- Upright spine of a toy catapult's slider: joins its parts, keeps it straight and gives the catch its hold. 30,000 a year.
- Datum: platform pivot; u forward, v up, mm; slider fully forward. It travels 55 back.
- Wing plate, 4 thick, top at v 26: slot to suit 15 × 4 at u −22.
- Shelf, v 31 to 33.5: slot 4.4 wide from u −106.1 to −8.5.
- Pusher plate, 4 thick, rear face at u −19: upright slot to suit 15 × 4 at v 47.
- A floor lies at v 17. The catch rises through it to v 19.6, and its face leans back 12°. It must catch the slider 47 back, on a face that lies at u −14.5 in this datum, and holds 12 N.
- A child may draw the slider by one wing tip, 38.5 off the centreline.
- Assembled by hand, without glue.

Drawn by one tip, the slider wants to twist and jam. A long guide cures that: the fin fills 40 mm of the shelf's slot, and it binds only above a friction of 40 / (2 × 38.5) = 0.52. It ends 2 mm short of the slot's front, so the shelf never takes the blow.

The 4.4 mm slot suits 4 mm MDF with 0.2 mm a side, and the profile is laser-cut.

A 15 mm tab goes down through the wing, with notches for a rubber ring. Its head is also the lug for the catch. It ends at v 17.3, 0.3 mm above the floor, and overlaps the catch by 2.3 mm. Its front face has the same 12° rake, so they meet flat: 12 N on 2.3 × 4 mm is 1.3 MPa.

A second ringed tab points forward through the pusher. Above the shelf the fin is 18 mm long and rises to v 55.5 to back the pusher.

The part in FreeCAD (millimetres):

```python
"""Fin. Its lug, under the wing, is raked to match the trigger's sear."""

import math
import FreeCAD as App
import Part
from FreeCAD import Vector

THIN, THICK = 2.5, 4.0
RING_HIGH = 2.0
TAB_HEAD, TAB_ROUND = 2.5, 1.5
SHORT_TAB = 15.0
RIGHT = 0
UP = 90
DOWN = 270
FLOOR_UNDER = 14.5
FLOOR_TOP = FLOOR_UNDER + THIN
CHANNEL = 14.0  # takes a 13 mm foam dart
SHELF_UNDER = FLOOR_TOP + CHANNEL
SHELF_TOP = SHELF_UNDER + THIN
WING_V = 24.0
WING_ROOT_REAR = -34.0
FIN_REAR, FIN_TOP, PUSHER_U = -37.0, 55.5, -19.0
FIN_NOTCH = 1.8
KEY_REAR, KEY_FRONT = -50.5, -10.5  # the fin runs this long in the shelf's slot, so one wing tip can cock it
LUG_U, LUG_V, LUG_HEAD = -22.0, WING_V + THICK / 2, 2.7
PUSHER_V = FIN_TOP - SHORT_TAB / 2 - 1
SEAR_RAKE = 12.0


def outline(*corners):
    """A closed wire, halfway under z = 0; a third number rounds that corner."""
    points = [Vector(c[0], c[1], -THICK / 2) for c in corners]
    bends = []
    for i, corner in enumerate(corners):
        point = points[i]
        if len(corner) < 3:
            bends.append([point])
            continue
        radius = corner[2]
        back = (points[i - 1] - point).normalize()
        ahead = (points[(i + 1) % len(points)] - point).normalize()
        half_angle = back.getAngle(ahead) / 2
        setback = radius / math.tan(half_angle)
        middle = (back + ahead).normalize() * (radius / math.sin(half_angle) - radius)
        bends.append([point + back * setback, point + middle, point + ahead * setback])
    edges = []
    for i, bend in enumerate(bends):
        edges.append(Part.LineSegment(bends[i - 1][-1], bend[0]).toShape())
        if len(bend) == 3:
            edges.append(Part.Arc(*bend).toShape())
    return Part.Wire(edges)


def tab(x, y, way, head=TAB_HEAD, rake=None):
    """Corners of a tab with a notch on each edge for its ring; a rake makes its last side a sear."""
    half, neck, low = SHORT_TAB / 2, SHORT_TAB / 2 - FIN_NOTCH, THICK
    high, tip = low + RING_HIGH, low + RING_HIGH + head
    side = [(half, 0), (half, low), (neck, low), (neck, high), (half, high), (half, tip, TAB_ROUND)]
    other = [(-c[0], *c[1:]) for c in reversed(side)]
    if rake is not None:
        other[:2] = [(-half, tip), (-half + rake, high)]
    root = App.Placement(Vector(x, y, 0), App.Rotation(Vector(0, 0, 1), way - UP))
    corners = []
    for c in side + other:
        point = root.multVec(Vector(c[0], c[1], 0))
        corners.append((point.x, point.y, *c[2:]))
    return corners


rake = LUG_HEAD * math.tan(math.radians(SEAR_RAKE))
profile = outline(
    (WING_ROOT_REAR, LUG_V),
    *tab(LUG_U, LUG_V, DOWN, LUG_HEAD, rake),
    (KEY_FRONT, LUG_V),
    (KEY_FRONT, SHELF_TOP, 1),
    (PUSHER_U, SHELF_TOP),
    *tab(PUSHER_U, PUSHER_V, RIGHT),
    (PUSHER_U, FIN_TOP),
    (FIN_REAR, FIN_TOP, 2.5),
    (FIN_REAR, SHELF_TOP + 1, 2),
    (KEY_REAR, SHELF_TOP + 1, 1),
    (KEY_REAR, SHELF_UNDER - 1.5, 1),
)
fin = Part.Face(profile).extrude(Vector(0, 0, THICK))

result = fin
Part.show(result)
```
